A gearmotor drives a belt pulley through the wall of a wet, muddy robot. This piece carries both and must also set the belt's tension. z = 0 is the motor's face, outboard positive.

- Wall: a 50.2 mm hole from z = 0 to 12, whose outer 2 mm flare at 30° to 52.5 mm as the lead-in for a seal, then a 53 mm bore to z = 32 in a slit plate that clamps. Their axis is 232 mm from the driven wheel's.
- The taut belt needs 232.2 mm between pulley centres, with about 2 mm of adjustment each way.
- Motor: 42 mm body, 28 mm pilot, four M4 threads on a 35 mm circle. It must pass out through the wall.
- Pulley shaft: bearings 17 × 26 × 5 at z = 3 and 12 × 24 × 6 at z = 32; lip seal 12 × 22 × 7.
- The pulley begins at z = 49.5. The belt pulls 460 N at z = 60.
- Motor reaction: 7.3 N·m.
- 80 pieces a year.

An eccentric sets the tension without slots, which would be hard to seal. The bores lie 2.5 mm off the outside's axis, so turning the piece moves the pulley from 229.5 to 234.5 mm from the wheel. The plate then clamps it.

It is turned from 6061-T6, and all bearing seats are bored off centre in one set-up, so they stay in line. The bearings' middles are 29.5 mm apart. The outer one takes 460 × 54.5 / 29.5 = 850 N, and the motor's gearbox none of the belt's pull.

The clamped body is 52.96 mm across. The inner end is 49.96 mm and carries a 47 × 2 mm O-ring, which passes the slit bore without touching it. A 58 mm rim stops against the plate and has six 4 mm holes for a pin spanner. The seal sits in a 27 mm nose that ends at z = 47, 2.5 mm short of the pulley. Four 4.5 mm holes take the motor's screws from outside. They run right through, past the O-ring, so a bonded washer, 7 mm across, seals each under the screw's head.

The model, in build123d:

```python
"""Cartridge."""

import math
from build123d import *

UP = (Align.CENTER, Align.CENTER, Align.MIN)
DOWN = (Align.CENTER, Align.CENTER, Align.MAX)
CLEAR = {3: 3.4, 4: 4.5, 5: 5.5, 6: 6.6}  # ISO 273 clearance holes
EDGE = 0.5  # lead-in chamfer
SLIP = 0.04  # play of a sliding seat
RING_FIT = 0.01
MOTOR_KEY = (3, 16)
SIDE_X, SIDE_T = 172, 12
SIDE_OUT = SIDE_X + SIDE_T
TRACK_MOTOR = dict(d=42, gear=48, shaft=10, out=22, key=MOTOR_KEY, key_at=12, boss=28, boss_h=2.5, pcd=35, screw=4, deep=9)
PLATE_T = 20
PLATE_OUT = SIDE_OUT + PLATE_T
CARTRIDGE_D = 53
THROW = 2.5
CARTRIDGE_END = 50
CARTRIDGE_RIM, CARTRIDGE_NOSE = (58, 7), (27, 8)  # diameter and length
RIM_OUT = PLATE_OUT + CARTRIDGE_RIM[1]
SPANNER_HOLES = (6, 4, 4)  # number, diameter, depth
O_RING, O_RING_GROOVE = (47, 2), 2.65
JOURNAL_BEARING, PULLEY_BEARING, PULLEY_SEAL = (17, 26, 5), (12, 24, 6), (12, 22, 7)  # 6803, 6901 and DIN 3760
JOURNAL_X = SIDE_X + 3
PULLEY_BEARING_X = PLATE_OUT
CARTRIDGE_RELIEF, CARTRIDGE_WEB = 24.2, 19  # bores between the seats, which leave each a shoulder


def along(point, length, angle):
    return point[0] + length * math.cos(math.radians(angle)), point[1] + length * math.sin(math.radians(angle))


def facing(origin, normal):
    """A place whose z axis is the normal."""
    return Location(Plane(origin=origin, x_dir=(0, 1, 0) if abs(normal[0]) > 0.9 else (1, 0, 0), z_dir=normal))


def below(x, y, z):
    return facing((x, y, z), (0, 0, -1))


def ring_of(diameter, count, start=45):
    return [along((0, 0), diameter / 2, start + k * 360 / count) for k in range(count)]


def stepped(start, *steps, bore=False, edge=EDGE):
    """(radius, z) along turned diameters, each given as (diameter, end), with their open edges chamfered."""
    sign, points = -1 if bore else 1, []
    for k, (d, end) in enumerate(steps):
        for z, beside, way in ((steps[k - 1][1] if k else start, k - 1, 1), (end, k + 1, -1)):
            c = min(edge, sign * (d - steps[beside][0]) / 5) if 0 <= beside < len(steps) else edge
            points += [(d / 2 - sign * c, z), (d / 2, z + way * c)][::way] if c > 0 else [(d / 2, z)]
    return points


def half_section(outside, bore=None):
    """The section that a turned piece is revolved from."""
    bore = bore or [(0, outside[0][1]), (0, outside[-1][1])]
    return Plane.XZ * Face(Wire.make_polygon(outside + bore[::-1]))


def drilled(d, depth):
    """What a drill takes out below a face at z = 0."""
    with BuildPart(mode=Mode.PRIVATE) as hole:
        Cylinder(d / 2, depth, align=DOWN)
    return hole.part


def seat(d, depth):
    """A bore below a face at z = 0, with its lead-in."""
    with BuildPart(mode=Mode.PRIVATE) as hole:
        Cylinder(d / 2, depth, align=DOWN)
        Cone(d / 2, d / 2 + EDGE, EDGE, align=DOWN)
    return hole.part


def cut(tool, places):
    with Locations(*places):
        add(tool, mode=Mode.SUBTRACT)


def radial(r, z=0):
    """A place on the +X side of a turned piece, at radius r, whose z axis points outward."""
    return facing((r, 0, z), (1, 0, 0))


RIM_TOP = RIM_OUT - SIDE_X
CARTRIDGE_L = RIM_TOP + CARTRIDGE_NOSE[1]
CARTRIDGE_BODY = ((CARTRIDGE_END - SLIP, SIDE_T + EDGE), (CARTRIDGE_D - SLIP, PLATE_OUT - SIDE_X), (CARTRIDGE_RIM[0], RIM_TOP))
CARTRIDGE_BORES = {  # diameter, and depth from the motor's face
    "pilot for the motor": (TRACK_MOTOR["boss"] + 0.05, JOURNAL_X - SIDE_X),
    "journal bearing's seat": (JOURNAL_BEARING[1] - RING_FIT, JOURNAL_X + JOURNAL_BEARING[2] - SIDE_X),
    "relief": (CARTRIDGE_RELIEF, PULLEY_BEARING_X - SIDE_X),
    "pulley bearing's seat": (PULLEY_BEARING[1] - RING_FIT, PULLEY_BEARING_X + PULLEY_BEARING[2] - SIDE_X)}
CARTRIDGE_SCREWS = [(THROW + x, y) for x, y in ring_of(TRACK_MOTOR["pcd"], 4)]
SPANNER_PLACES = [Rot(0, 0, k * 360 / SPANNER_HOLES[0]) * radial(CARTRIDGE_RIM[0] / 2, RIM_TOP - CARTRIDGE_RIM[1] / 2) for k in range(SPANNER_HOLES[0])]

with BuildPart() as cartridge:
    revolve(half_section(stepped(0, *CARTRIDGE_BODY)), Axis.Z)
    with BuildSketch(Plane.XY.offset(SIDE_T / 2)):
        Circle(CARTRIDGE_D)
        Circle(O_RING[0] / 2, mode=Mode.SUBTRACT)
    extrude(amount=O_RING_GROOVE / 2, both=True, mode=Mode.SUBTRACT)
    with Locations((THROW, 0, RIM_TOP)):
        Cylinder(CARTRIDGE_NOSE[0] / 2, CARTRIDGE_NOSE[1], align=UP)
    pilot, *bores = CARTRIDGE_BORES.values()
    cut(seat(*pilot), [below(THROW, 0, 0)])
    for bore in (*bores, (CARTRIDGE_WEB, CARTRIDGE_L)):
        cut(drilled(*bore), [below(THROW, 0, 0)])
    cut(seat(*PULLEY_SEAL[1:]), [Pos(THROW, 0, CARTRIDGE_L)])
    cut(drilled(CLEAR[4], RIM_TOP), [Pos(*p, RIM_TOP) for p in CARTRIDGE_SCREWS])
    cut(drilled(*SPANNER_HOLES[1:]), SPANNER_PLACES)

result = cartridge.part
```
